Job: the straight middle of a robot's forearm, joining the elbow casting to the wrist casting, with a 23 mm cable harness running inside.

Datum is the elbow casting's face; the wrist casting's face is 420 away and parallel. Both faces are 114 across and have a 74 mm bore 3.5 deep, eight M6 threads on a 100 circle from 22.5°, and a 6 mm dowel on the same circle at 0°. Screws are put in from your side, with 10 mm heads.

In work 200 N acts across the tube, 525 from the datum face. When a runaway forearm hits its stop, the datum end sees up to 1,300 N m of bending and about 200 N m of twist. The shoulder motor lifts this piece all day, so keep it light. Painted, indoors. 300 a year.

A hollow, light beam with flanges at both ends comes out of one cored sand casting in A356, with only the flanges turned and drilled.

The neck is 79 across with a 6.5 mm wall: a section modulus of 24,800 mm³, so 1,300 N m gives 52 MPa. The working load of 200 N bends the tube by at most 0.14 mm at the load. The 66 mm bore has ample room for the harness.

Toward the middle the tube swells to 88. I stop there because the screw heads on the 100 circle reach in to a radius of 45, and the swell at 44 lets them pass by 1 mm. Four shallow flutes, 3 deep, run along it, and the mould parts between them. They fade out before the necks and take nothing from the highest stress.

The flanges are 114 across and 10 thick, their backs turned flat under the heads. A 3 mm spigot at each end centres the joint, and one dowel hole clocks it.

CAD program (build123d, mm):

```python
"""Forearm tube: x = 0 is the elbow casting's face. It is drawn turned 45 degrees about its axis, so the dowel holes lie at 45 degrees here and meet the dowels at 0 once it is fitted."""

import math
from collections import namedtuple
from functools import cache
from build123d import *

PITCH = {3: 0.5, 4: 0.7, 5: 0.8, 6: 1, 8: 1.25, 10: 1.5, 12: 1.75, 32: 1.5}
TAP_DRILL = {3: 2.5, 4: 3.3, 5: 4.2, 6: 5, 8: 6.8, 10: 8.5, 12: 10.2, 32: 30.5}
CLEARANCE = {3: 3.4, 4: 4.5, 5: 5.5, 6: 6.6, 8: 9, 10: 11}
POINT = 140  # drill point
LEAD_IN = 0.5
EDGE_BREAK = 0.5
PILOT_PLAY = 0.04
PORT_D, PORT_PITCH = 10, 1  # grease ports for DIN 908 plugs
DOWEL_D = 6
TIGHT = 0.02  # interference of dowels and of a bearing's tight ring; a dowel's sliding hole is as much over
Bolts = namedtuple("Bolts", "size across angles")  # screws on a bolt circle
Recess = namedtuple("Recess", "on d depth over fit boss spots", defaults=(0, 0, False, 0, ((0, 0),)))  # round cut: depth under its plane, and over it
Window = namedtuple("Window", "on w h r depth over", defaults=(0,))  # cut with four round corners
Holes = namedtuple("Holes", "on spots kind size depth over", defaults=(0,))
Rim = namedtuple("Rim", "on d")  # the broken edge of a round face
Arris = namedtuple("Arris", "on long")  # a straight broken edge, on its plane's x axis


def evenly(count, start=0):
    return tuple(start + 360 * k / count for k in range(count))


def polar(radius, angle):
    return radius * math.cos(math.radians(angle)), radius * math.sin(math.radians(angle))


def spots(circle):
    return tuple(polar(circle.across / 2, angle) for angle in circle.angles)


def top(z, x=0, y=0):
    return Plane((x, y, z), (1, 0, 0), (0, 0, 1))


def end(x, way, y=0, z=0):
    return Plane((x, y, z), (0, 1, 0), (way, 0, 0))


Tube = namedtuple("Tube", "start length flange thick neck swell wall pilot flute screws")  # flute: radius and depth
FORE_TUBE = Tube(115, 420, 114, 10, 79, 88, 6.5, 74, (26, 3), Bolts(6, 100, evenly(8, 22.5)))
SPIGOT, NECK_FILLET = 3, 2.5


def turned(outline, axis=Axis.Z):
    """A solid of revolution from (radius, height) corners."""
    with BuildPart() as solid:
        with BuildSketch(Plane.XZ):
            Polygon(*outline, align=None)
        revolve(axis=axis)
    return solid.part


def drill_depth(holes):
    """How far a hole has its drill's full diameter."""
    return holes.depth + {"tap": 2.5 * PITCH.get(holes.size, 0), "blind port": 3 * PORT_PITCH, "ream": 1.5}.get(holes.kind, 0)


def point(d):
    return d / 2 / math.tan(math.radians(POINT / 2))


def cutter(feature):
    """What one spot of a machined feature takes away. Threads are plain, at the major diameter."""
    if isinstance(feature, Arris):
        with BuildPart() as vee:
            with BuildSketch(Plane.YZ):
                Polygon((0, -EDGE_BREAK), (2 * EDGE_BREAK, EDGE_BREAK), (-2 * EDGE_BREAK, EDGE_BREAK), align=None)
            extrude(amount=feature.long / 2, both=True)
        return vee.part
    if isinstance(feature, Rim):
        r = feature.d / 2
        return turned([(r - 2 * EDGE_BREAK, EDGE_BREAK), (r + EDGE_BREAK, -2 * EDGE_BREAK), (r + EDGE_BREAK, EDGE_BREAK)])
    over, deep = feature.over, -feature.depth
    if isinstance(feature, Window):
        with BuildPart() as window:
            with BuildSketch(top(deep)):
                if 2 * feature.r < feature.h:
                    RectangleRounded(feature.w, feature.h, feature.r)
                else:
                    SlotOverall(feature.w, feature.h)
            extrude(amount=over - deep)
        return window.part
    if isinstance(feature, Recess):
        r, inner = feature.d / 2, feature.boss / 2
        mouth = [(r, -LEAD_IN), (r + LEAD_IN, 0)] if feature.fit and not over else [(r, over)]
        return turned([(inner, deep), (r, deep), *mouth, (inner, over)])
    r = (CLEARANCE[feature.size] if feature.kind == "clear" else feature.size) / 2
    floor = [(0, deep), (r, deep)]
    if feature.kind in ("tap", "blind port", "ream"):
        drill, reach = {"tap": TAP_DRILL.get(feature.size), "blind port": PORT_D - PORT_PITCH, "ream": round(feature.size) - 0.2}[feature.kind], -drill_depth(feature)
        floor = [(0, reach - point(drill)), (drill / 2, reach), (drill / 2, deep), (r, deep)]
    if feature.kind == "drill":
        floor = [(0, deep - point(feature.size)), (r, deep)]
    return turned([*floor, (r, over), (0, over)])


def places(feature):
    return [feature.on.location * Pos(x, y) for x, y in getattr(feature, "spots", ((0, 0),))]


def machine(features):
    """Cuts recesses, windows and holes out of the part that is being built."""
    for feature in features.values():
        tool = cutter(feature)
        add([place * tool for place in places(feature)], mode=Mode.SUBTRACT)


def spigot(d):
    """A pilot that stands on z = 0, with its lead-in."""
    r = (d - PILOT_PLAY) / 2
    return turned([(0, 0), (r, 0), (r, SPIGOT - LEAD_IN), (r - LEAD_IN, SPIGOT), (0, SPIGOT)])


def barrel(tube, inset):
    """The swelling part of an arm's tube, with its four flutes, or the room that lies a wall inside it."""
    radius, deep = tube.flute
    with BuildPart() as solid:
        with BuildSketch():
            with BuildLine():
                neck = tube.neck / 2 - inset
                Polyline((tube.thick, neck), (0, neck), (0, 0), (tube.length, 0), (tube.length, neck), (tube.length - tube.thick, neck))
                ThreePointArc((tube.thick, neck), (tube.length / 2, tube.swell / 2 - inset), (tube.length - tube.thick, neck))
            make_face()
        revolve(axis=Axis.X)
        with BuildSketch(Plane.YZ):
            with PolarLocations(tube.swell / 2 - deep + radius, 4, 45):
                Circle(radius + inset)
        extrude(amount=tube.length, mode=Mode.SUBTRACT)
    return solid.part


@cache
def tube_skin(tube):
    with BuildPart() as skin:
        add(barrel(tube, 0))
        for face in (end(0, 1), end(tube.length, -1)):
            with BuildSketch(face):  # a flange; its back is turned flat under the screws
                Circle(tube.flange / 2)
            extrude(amount=tube.thick)
        fillet([e for e in skin.edges().filter_by(GeomType.CIRCLE) if abs(e.radius - tube.neck / 2) < 0.01 and 0 < e.center().X < tube.length], NECK_FILLET)
    return skin.part


TUBE_TWIST = 45  # the mould parts between the flutes


def tube_cuts(tube):
    faces = (end(0, -1), end(tube.length, 1))
    cuts = {f"screw holes {k + 1}": Holes(face, spots(tube.screws), "clear", tube.screws.size, tube.thick) for k, face in enumerate(faces)}
    for k, face in enumerate(faces):
        cuts[f"dowel {k + 1}"] = Holes(face, (polar(tube.screws.across / 2, TUBE_TWIST * face.z_dir.X),), "ream through", DOWEL_D + TIGHT, tube.thick)
    return cuts


tube = FORE_TUBE

with BuildPart() as arm:
    add(tube_skin(tube))
    chamfer([e for e in arm.edges().filter_by(GeomType.CIRCLE) if abs(e.radius - tube.flange / 2) < 0.01], EDGE_BREAK)
    for face in (end(0, -1), end(tube.length, 1)):
        add(face * spigot(tube.pilot))
        with BuildSketch(face):
            Circle(tube.neck / 2 - tube.wall)
        extrude(amount=SPIGOT, mode=Mode.SUBTRACT)
    add(barrel(tube, tube.wall), mode=Mode.SUBTRACT)
    machine(tube_cuts(tube))

result = arm.part
```
